Technicians reach a robot's fuses through an opening in its sloping plastic hood, and the hatch over that opening will be taken off and put back for years. The hood is only 3.5 mm thick and can't hold the hatch's screws itself; your part lies behind it and does. From the centre of the opening, which is 68 mm wide and 146 long with 15 mm corners, the five M3 screws stand 49 mm either side and 89 up the slope, 48 either side and 44 down, and on the centre line 129 down. The hatch is 128 mm wide and 237 long and narrows towards the nose. The hand and the fuses have to pass freely. One per robot, 100 a year.

Threads that are used for years belong in metal, so the frame is 4 mm aluminium sheet, laser-cut and tapped. At a pitch of 0.5 mm that gives each M3 screw eight turns. Separate nut plates would do the same job, but five of them would have to be placed one by one. A single ring keeps the screws in their pattern and stiffens the hood round its hole.

The outline repeats the hatch's, so the plastic is backed wherever the hatch presses on it. The inside has the same size as the hood's opening, which leaves room for a hand. Its edges come square and sharp from the laser, just where the hand goes in and out, so they are broken by 0.5 mm on both faces before the frame is glued in. The frame is glued to the back of the hood, which keeps any further screws off the outside.

The model, in build123d:

```python
"""Hatch frame.

x runs across the hood, y up its slope and z outward; the face at z = 4 is glued to the hood.
The origin lies 93.4 up the slope from the centre of the opening.
HOOD_AT and HATCH_OPENING are in the robot's own frame, where y and depth are measured level.
"""

import math
from build123d import *

HOOD_AT = Location((0, -301, 471), (34.5, 0, 0))
HATCH_FRAME_T = 4
HATCH_FRAME_EDGE = 0.5  # broken round the opening, for the hand
HATCH_SIDE, HATCH_TIP = ((58, 4), (61, -104), (24, -220)), -233
HATCH_SCREWS = [(-49, -4), (49, -4), (-48, -137), (48, -137), (0, -222)]
HATCH_OPENING = (-378, 68, 120, 15)  # y, width, depth, corner
PITCH = {3: 0.5, 4: 0.7, 5: 0.8, 6: 1, 8: 1.25}
LEAD_IN = 0.5
Z = Vector(0, 0, 1)
HIGH = (Align.CENTER, Align.CENTER, Align.MAX)
CUT = Mode.SUBTRACT


def facing(at, way, x_dir=None):
    return Location(Plane(origin=at, x_dir=x_dir, z_dir=way))


def plain(at, d, depth, along=-Z):
    """A drilled through hole."""
    return dict(at=Vector(at), along=Vector(along), d=d, depth=depth, through=True)


def tapped(at, d, depth, along=-Z, through=True, pitch=None):
    """A thread of that depth; a blind one is drilled three pitches deeper."""
    return dict(plain(at, d, depth, along), pitch=pitch or PITCH[d], through=through)


def drill(holes):
    for h in holes:
        with Locations(facing(h["at"] - h["along"], -h["along"])):
            Cylinder(h["d"] / 2, h["depth"] + 1 + h["through"], align=HIGH, mode=CUT)
            if h.get("lead"):
                with Locations((0, 0, -1)):
                    Cone(h["d"] / 2, h["d"] / 2 + LEAD_IN, LEAD_IN, align=HIGH, mode=CUT)
            if "pitch" in h and not h["through"]:
                Cylinder((h["d"] - h["pitch"]) / 2, h["depth"] + 1 + 3 * h["pitch"], align=HIGH, mode=CUT)


def hatch_outline():
    right, left = HATCH_SIDE, [(-x, y) for x, y in HATCH_SIDE]
    with BuildSketch() as sketch:
        with BuildLine():
            Line(left[0], right[0])
            ThreePointArc(*right)
            ThreePointArc(right[2], (0, HATCH_TIP), left[2])
            ThreePointArc(*left[::-1])
        make_face()
        fillet(sketch.vertices(), 6)
    return sketch.sketch.face()


HATCH_FRAME_HOLES = [tapped((*p, HATCH_FRAME_T), 3, HATCH_FRAME_T) for p in HATCH_SCREWS]
drilled = True

slope = math.cos(math.radians(HOOD_AT.orientation.X))
with BuildPart() as frame:
    extrude(hatch_outline(), HATCH_FRAME_T, dir=Z)
    with BuildSketch(), Locations((0, (HATCH_OPENING[0] - HOOD_AT.position.Y) / slope)):
        RectangleRounded(HATCH_OPENING[1], HATCH_OPENING[2] / slope, HATCH_OPENING[3])
    extrude(amount=HATCH_FRAME_T, mode=CUT)
    chamfer([edge for face in frame.faces().filter_by(Axis.Z) for edge in face.inner_wires().edges()], HATCH_FRAME_EDGE)  # on both faces
    drill(HATCH_FRAME_HOLES * drilled)

result = frame.part
```
